At heel strike a thin carbon spring bends upward under a prosthetic foot. Your part meets it early in the step and shares the load, so that the spring's root is spared.

It hangs from a level metal face; take as datum the point midway between the two blind holes in that face. They are 5 mm across, 4.5 mm deep and 10 mm apart across the foot. The face reaches about 7.4 mm to front and rear of the datum, and the foot is 41 mm wide here.

At rest the spring's top is 12.0 mm below the face at 7 mm ahead of the datum, 13.5 mm below it at the datum, and 15.3 mm at 7 mm behind. Leave roughly a millimetre free at the front. The spring may also twist a few degrees.

Estimated load is 1.2 kN a step for two million steps, in rain, at -40 to +40 °C. A fitter must be able to replace it without glue. 1,000 a year.

The gap at the front decides this part: too large, and the spring's root takes the whole step alone. I make the pad 11.2 mm high at its middle, with a sole that falls 2 degrees to the rear. That leaves about 1.2 mm at the front edge, and more behind, so contact starts at the front and spreads back as the spring rises.

The pad is 14 × 19 mm, moulded in TPU of 95 Shore A; 1,200 N over about 190 mm² of sole is some 6 MPa. The sole is crowned across at 28 mm radius, so the middle touches first even when the spring is twisted. Its edges are rounded by 1 mm.

Two moulded pegs, 5.2 mm with 5.6 mm barbs, press into the 5 mm holes and pull out again for replacement. A 2.4 mm core, 11 mm deep, lets each peg give as it goes in, and runs on into the pad.

The model, in build123d:

```python
"""Heel bumper."""

from functools import cache
from build123d import *

HEEL_PAD_L = 14
HEEL_PAD_R = 3.5
HEEL_PAD_TAPER = 1
HEEL_PAD_W, HEEL_PAD_H = 19, 11.2  # at its middle; its front stands about 1 mm over the heel spring, which meets it early in each step
HEEL_PAD_CROWN_R, HEEL_PAD_SLOPE = 28, 2  # its sole is crowned across, and falls to the rear as the spring does
PAD_EDGE_R = 1
PEG_H = 4
HEEL_PEG_Y = 5
PEG_D, BARB_D, BARB_H, BARBS, PEG_TIP_D = 5.2, 5.6, 1.2, 2, 4.4  # their barbs bite in the hole
PEG_CORE_D = 2.4
HEEL_CORE_H = 11
HEEL_PEGS = [(0, y, 0) for y in (-HEEL_PEG_Y, HEEL_PEG_Y)]


def peg():
    r, foot = PEG_D / 2, PEG_H - BARBS * BARB_H
    barbs = [corner for k in range(BARBS) for corner in ((r, foot + k * BARB_H), (BARB_D / 2, foot + k * BARB_H))]
    with BuildPart() as part:
        with BuildSketch(Plane.XZ):
            Polygon((0, -1), (r, -1), *barbs, (PEG_TIP_D / 2, PEG_H), (0, PEG_H), align=None)
        revolve(axis=Axis.Z)
    return part.part


def limiter(length, width, corner, taper, top, bottom, pegs, cored, crown=None):
    """A tapered pad between two planes, which hangs by two barbed pegs. crown: the radius across its sole."""
    with BuildPart() as pad:
        with BuildSketch(Plane.XY.offset(PEG_H / 2)):
            RectangleRounded(length, width, corner)
        extrude(amount=-width, taper=taper)
        split(bisect_by=top, keep=Keep.BOTTOM)
        if crown:
            with BuildSketch(Plane(bottom.offset(crown).origin, x_dir=bottom.z_dir, z_dir=bottom.x_dir)):
                Circle(crown)
            extrude(amount=length, both=True, mode=Mode.INTERSECT)
        else:
            split(bisect_by=bottom, keep=Keep.TOP)
        fillet(pad.faces().sort_by(Axis.Z)[0].edges(), PAD_EDGE_R)
        barbed = peg()
        with Locations(*pegs):
            add(barbed)
        # The pegs are cored, to give as they go in
        with BuildSketch(*(Plane((x, y, z + PEG_H)) for x, y, z in pegs)):
            Circle(PEG_CORE_D / 2)
        extrude(amount=-cored, taper=1, mode=Mode.SUBTRACT)
    return pad.part


@cache
def make_heel_bumper():
    sole = Plane.XY.offset(-HEEL_PAD_H).rotated((0, -HEEL_PAD_SLOPE, 0))
    return limiter(HEEL_PAD_L, HEEL_PAD_W, HEEL_PAD_R, HEEL_PAD_TAPER, Plane.XY, sole, HEEL_PEGS, HEEL_CORE_H, HEEL_PAD_CROWN_R)


result = make_heel_bumper()
```
